Inside a toy puppy, this part holds the right rear leg and swings it 12° each way. Distances run from the middle plane toward the right, in mm.

- It turns on a fixed steel axle, 3 across, from the gearbox wall at 10.3 to the axle's end at 25.
- A link drives it with up to 18 N. The link's eye has a 3.8 bore and spans 10.6 to 18.2. At mid-swing its centre lies 11.5 above the axle and 3.5 ahead of it.
- The body has a fixed stop at 20.7, with a slot 9 wide for the part to pass. It must keep the part on the axle.
- The leg's socket runs from 31 to 41.1. At its outer end it is 8.15 across with upright flats 6.15 apart, and it widens toward the hip by 0.6° a side. A 2.3 × 10 screw from outside holds the leg.
- A child may press up under the paw, 36 out, with 55 N.
- 200,000 a year.

Hub, lever and leg mount lie on parallel axes, so one acetal moulding can do all three jobs, and it runs on the steel axle without a bush.

A sleeve about 8 mm across covers the axle from 10.6 mm to its end. That long bearing, bored 3.2 mm, keeps the leg from wobbling. Where the axle stops, a push under the paw bends the sleeve with 55 × 11 = 605 N mm, about 11 MPa.

A plate 2 mm thick starts at 18.4 mm, just outside the link. Its 14 mm disc is wider than the slot in the body's stop, so the stop holds the part on the axle. The lever reaches 12 mm from the axle and carries a 3.6 mm pin that points inward through the link's eye. At 18 N the pin bends with about 16 MPa.

The outer end is 8 mm round with two flats 6 mm apart, so the leg cannot slip round. A pilot hole in it takes the screw.

The part in CadQuery (millimetres):

```python
"""Right rear carrier.

It is drawn as its left twin and then mirrored, so the brief's distances toward the right lie along -x in the result.
x = 0 is the middle plane. The axle lies on the x axis, +y points to the puppy's rear and +z up.
"""

import math
import cadquery as cq

WALL = 1.3
DRAFT, LEAD_IN = 0.6, 0.3
PILOT = 1.9
SEAM = 61
FRONT_HIP, REAR_HIP = (1, 56), (58, SEAM)
CAP_FLOOR = 42.4
KEY_D, KEY_FLATS, KEY_ROOT, KEY_END = 8, 6, 30.5, CAP_FLOOR - WALL
LEVER = 12
LINK = 56
CASE_X = 10.3
AXLE = 3
AXLE_LONG = 50
BEARING_X = 12.8
DISC = 3
PLATE = 2
REAR_DISC = 14
LEVER_PIN = 3.6
RUN = 0.2
DISC_X = BEARING_X + RUN
LINK_X = DISC_X + DISC + RUN
CARRIER_X = LINK_X + PLATE + RUN


def polar(centre, length, angle):
    return centre[0] + length * math.cos(math.radians(angle)), centre[1] + length * math.sin(math.radians(angle))


def heading(a, b):
    return math.degrees(math.atan2(b[1] - a[1], b[0] - a[0]))


def lever_angle(pin):
    """Where the rear lever points when the front eye of its link lies at pin."""
    far = math.dist(pin, REAR_HIP)
    return heading(REAR_HIP, pin) % 360 - math.degrees(math.acos((far**2 + LEVER**2 - LINK**2) / (2 * far * LEVER)))


LEVER_MID = lever_angle(FRONT_HIP)


def growth(a, b):
    """What the draft adds to each side between two places along x."""
    return abs(b - a) * math.tan(math.radians(DRAFT))


def peg(d, tip, root, centre=(0, 0)):
    """A round boss or core pin along x, d across at its tip, that grows by the draft toward its root."""
    cone = cq.Solid.makeCone(
        d / 2, d / 2 + growth(tip, root), abs(root - tip), cq.Vector(tip, *centre), cq.Vector(root - tip, 0, 0)
    )
    return cq.Workplane(obj=cone)


def lead_in(d, mouth, end):
    """The chamfer at the mouth of a hole."""
    cone = cq.Solid.makeCone(
        d / 2 + LEAD_IN, d / 2 - LEAD_IN, 2 * LEAD_IN, cq.Vector(mouth, 0, 0), cq.Vector(end - mouth, 0, 0)
    )
    return cq.Workplane(obj=cone)


def socket(d, mouth, end):
    """A cored hole with a lead-in, d across at its end."""
    return peg(d, end, mouth).union(lead_in(d + 2 * growth(mouth, end), mouth, end))


def pilot(mouth, end):
    """The hole in which a tapping screw cuts its thread. It narrows by the draft."""
    return socket(PILOT - 2 * growth(mouth, end), mouth, end)


def key():
    """The double-D end of a carrier."""
    grow = 2 * growth(KEY_ROOT, KEY_END)
    flats = (
        cq.Workplane("YZ", origin=(KEY_END, 0, 0))
        .rect(KEY_FLATS, 10)
        .workplane(offset=KEY_ROOT - KEY_END)
        .rect(KEY_FLATS + grow, 10 + grow)
        .loft(ruled=True)
    )
    return peg(KEY_D, KEY_END, KEY_ROOT).intersect(flats)


def make_left_rear_carrier():
    """It turns on the rear axle, and the side link swings it by the pin on its lever."""
    end = polar((0, 0), LEVER, LEVER_MID)
    axle_hole = (
        cq.Workplane("YZ", origin=(21, 0, 0))
        .circle((AXLE + RUN) / 2)
        .extrude(AXLE_LONG / 2 + 0.5 - 21)
    )
    return (
        cq.Workplane("YZ", origin=(CARRIER_X, 0, 0))
        .circle(REAR_DISC / 2)
        .extrude(PLATE)
        .pushPoints([(end[0] / 2, end[1] / 2)])
        .slot2D(LEVER + LEVER_PIN + 2.8, LEVER_PIN + 2.8, LEVER_MID)
        .extrude(PLATE)
        .union(peg(KEY_D + 0.25, KEY_ROOT, CARRIER_X + PLATE))
        .union(key())
        .faces(">X")
        .edges()
        .chamfer(LEAD_IN)
        .union(peg(KEY_D, CASE_X + 0.3, CARRIER_X))
        .union(peg(LEVER_PIN, CASE_X + 0.5, CARRIER_X, end))
        .cut(axle_hole)
        .cut(socket(AXLE + RUN, CASE_X + 0.3, 21))
        .cut(pilot(KEY_END, AXLE_LONG / 2))
    )


result = make_left_rear_carrier().mirror("YZ")
```
